The position encoder at the back of a servo motor needs a watertight cover (IP67) that also carries its cable receptacle. 5,000 a year.

Datum: the rear bracket's face and the shaft axis, receptacle upward. The encoder is 48 mm across and ends 35 mm behind the face; its coupling spans 70 mm near the face. A ring on the bracket, 79.7 mm outside and 2.5 high, locates the cover. The sealing land is 94 mm round, with a 41 mm wide strip running up to 66 mm above the axis. A 1 mm rubber gasket lies on it and should be squeezed to 0.8. Four M4 threads lie on a 104 mm circle at 45°, 135°, 235° and 305°, counted from the horizontal over the top.

The receptacle's 38 mm square plate lies 66 mm above the axis on its own 0.8 mm gasket, centred 24 mm behind the face. Its barrel is 28.6 mm, its M3 holes are 29.36 mm apart. The harness folds between encoder and receptacle.

A deep, thin-walled shell with a flat seat on one side suits die casting in A380. Only the receptacle's seat needs machining: it is faced, drilled and tapped, and the cover is then painted.

The body is round, 86 mm across with 3 mm walls, and its 80 mm mouth fits over the bracket's ring. A 40 mm wide tower rises to 65.2 mm, which puts the receptacle at its height and leaves the harness its fold.

The tower's roof is 5.5 mm thick, but 8.5 mm along both sides. The M3 holes, 7 mm deep with their drill run-out, stay blind there, so no water follows a screw. The barrel's hole is 29.5 mm.

Four ears take the M4 screws. A pad under each stands 0.8 mm proud and lands on the bracket, which sets the gasket's squeeze. The uneven screw angles let the cover fit one way only. Walls draft by 1° or more. Twenty-seven fins run along the body; each ear is 13 mm wide, so it takes in the fins' feet beside it.

CAD program (CadQuery, mm):

```python
"""Encoder cover.

The origin is on the shaft axis in the cover's gasket face, 0.8 mm behind the bracket's face. z runs to the rear, y points up.
END_X, the other _X stations and SIGNAL's x count from the motor's front mounting face instead, negative to the rear.
"""

from math import cos, radians, sin, sqrt, tan
import cadquery as cq

GASKET_GAP = 0.8
CLEAR = {3: 3.4, 4: 4.5, 5: 5.5, 8: 9}
PITCH = {3: 0.5, 4: 0.7, 5: 0.8, 8: 1.25, 12: 1.75}
FLANGE_T = 18
FRAME_L = 121
FRAME_X = -FLANGE_T - FRAME_L
BRACKET_FACE = 8
ENCODER_X = FRAME_X - BRACKET_FACE
END_X, COVER_R, COVER_WALL, TOWER_W, TOWER_ROOF = -192, 43, 3, 40, 5.5
COVER_FIN_R, COVER_FIN_T, COVER_FIN_EDGE, COVER_FIN_STEP, COVER_FINS = 46.5, 3.4, 0.8, 10, 27
COVER_DRAFT, COVER_EDGE, TOWER_STOCK = 1, 1, 1
COVER_PCD = 104
EAR_R = 6.5
EAR_T = 5
EAR_PAD_R = 4.5
COVER_ANGLES = (45, 135, 235, 305)  # the lower screws stand closer, so the cover fits one way only
TOWER_RIB, TOWER_THREAD = (5.5, 8.5), 5.5  # ribs in the roof's corners keep the receptacle's screw holes blind
COVER_X = ENCODER_X - GASKET_GAP
SIGNAL = dict(x=-171, top=88, thread=31.75, bore=28, plate=38, holes=29.36, barrel=28.6, pin=1.6, sunk=6)
SHELL_H = 19.5
SHELL_PLATE_T = 2.5
TOWER_H = SIGNAL["top"] - SHELL_H - SHELL_PLATE_T - GASKET_GAP


def polar(r, angle):
    return r * cos(radians(angle)), r * sin(radians(angle))


def square_of(x, y):
    return [(x, y), (-x, y), (-x, -y), (x, -y)]


def lean(depth, draft):
    return abs(depth) * tan(radians(draft))


COVER_HOLES = [polar(COVER_PCD / 2, angle) for angle in COVER_ANGLES]
COVER_FIN_ANGLES = [270 + COVER_FIN_STEP * (k - (COVER_FINS - 1) / 2) for k in range(COVER_FINS)]
SIGNAL_HOLES = square_of(SIGNAL["holes"] / 2, SIGNAL["holes"] / 2)


def pin(r, z0, z1, draft):
    """A boss or core pin that has radius r at z0 and narrows toward z1."""
    return (
        cq.Workplane("XZ")
        .polyline([(0, z0), (r, z0), (r - lean(z1 - z0, draft), z1), (0, z1)])
        .close()
        .revolve(360, (0, 0, 0), (0, 1, 0))
    )


def keyhole(radius, corners):
    """A round body under a tower, whose right-hand corners are given from the bottom up."""
    x = corners[0][0]
    y = sqrt(radius**2 - x**2)
    sketch = cq.Sketch().arc((-x, y), (0, -radius), (x, y))
    start = (x, y)
    for end in corners + [(-cx, cy) for cx, cy in reversed(corners)]:
        sketch = sketch.segment(start, end)
        start = end
    return sketch.segment(start, (-x, y)).assemble()


def cover_outline(radius, width):
    """The keyhole outline of the encoder cover: a round body under a square tower."""
    return keyhole(radius, [(width / 2, TOWER_H + TOWER_STOCK)]).vertices("<Y").fillet(2).reset()


def cover_room():
    outer = TOWER_W / 2 - COVER_WALL
    inner = outer - TOWER_RIB[0]
    corners = [
        (outer, TOWER_H - TOWER_RIB[1]),
        (inner, TOWER_H - TOWER_RIB[1]),
        (inner, TOWER_H - TOWER_ROOF),
    ]
    return keyhole(COVER_R - COVER_WALL, corners).vertices().fillet(1.3).reset()


COVER_L = COVER_X - END_X
SIGNAL_AT = COVER_X - SIGNAL["x"]
BARREL_HOLE, BARREL_HOLE_L = 29.5, TOWER_RIB[1] + 2.5  # the panel hole for shell size 20, through the roof and its ribs


def cover_fin():
    """Flat, drafted flanks and a rounded crest; its root lies in the cover's wall."""
    root = COVER_R - COVER_WALL + 1
    length = COVER_L - COVER_WALL
    foot = COVER_FIN_T / 2
    tip = foot - lean(length, COVER_DRAFT)
    side = (
        cq.Workplane("XZ")
        .polyline([(root, 0), (COVER_FIN_R, 0), (COVER_FIN_R - lean(length, COVER_DRAFT), length), (root, length)])
        .close()
        .extrude(COVER_FIN_T, both=True)
    )
    return (
        cq.Workplane("YZ")
        .workplane(offset=root)
        .polyline([(-foot, 0), (foot, 0), (tip, length), (-tip, length)])
        .close()
        .extrude(COVER_FIN_R + 1 - root)
        .intersect(side)
        .faces(">X")
        .edges("not |Y")
        .fillet(COVER_FIN_EDGE)
    )


def encoder_cover_casting():
    body = (
        cq.Workplane("XY")
        .placeSketch(cover_outline(COVER_R, TOWER_W))
        .extrude(COVER_L, taper=COVER_DRAFT)
        .faces(">Z")
        .edges("not >Y")
        .fillet(COVER_EDGE)
    )
    fin = cover_fin()
    for angle in COVER_FIN_ANGLES:
        body = body.union(fin.rotate((0, 0, 0), (0, 0, 1), angle))
    ear = (
        cq.Workplane("XY")
        .center(COVER_PCD / 2 - 5, 0)
        .slot2D(10 + 2 * EAR_R, 2 * EAR_R)
        .extrude(EAR_T, taper=2.5)
    )
    for angle in COVER_ANGLES:
        body = body.union(ear.rotate((0, 0, 0), (0, 0, 1), angle))
    body = body.cut(cq.Workplane("XY").placeSketch(cover_room()).extrude(COVER_L - COVER_WALL, taper=1.5))
    pad = pin(EAR_PAD_R, 0, -GASKET_GAP, 8)
    core = pin(CLEAR[4] / 2 + 0.45, -GASKET_GAP, EAR_T, 4.5)
    for x, y in COVER_HOLES:  # the pads land on the bracket and limit the gasket's squeeze
        body = body.union(pad.translate((x, y, 0))).cut(core.translate((x, y, 0)))
    return body


def make_encoder_cover():
    roof = cq.Workplane("XZ", origin=(0, TOWER_H, SIGNAL_AT))
    stock = roof.rect(2 * TOWER_W, 4 * COVER_L).extrude(-2 * TOWER_STOCK)
    return (
        encoder_cover_casting()
        .cut(stock)
        .copyWorkplane(cq.Workplane("XZ", origin=(0, TOWER_H, SIGNAL_AT)))
        .circle(BARREL_HOLE / 2)
        .cutBlind(BARREL_HOLE_L)
        .pushPoints(SIGNAL_HOLES)
        .circle(3 / 2)
        .cutBlind(TOWER_THREAD)
        .pushPoints(SIGNAL_HOLES)
        .circle((3 - PITCH[3]) / 2)
        .cutBlind(TOWER_THREAD + 3 * PITCH[3])
    )


result = make_encoder_cover()
```
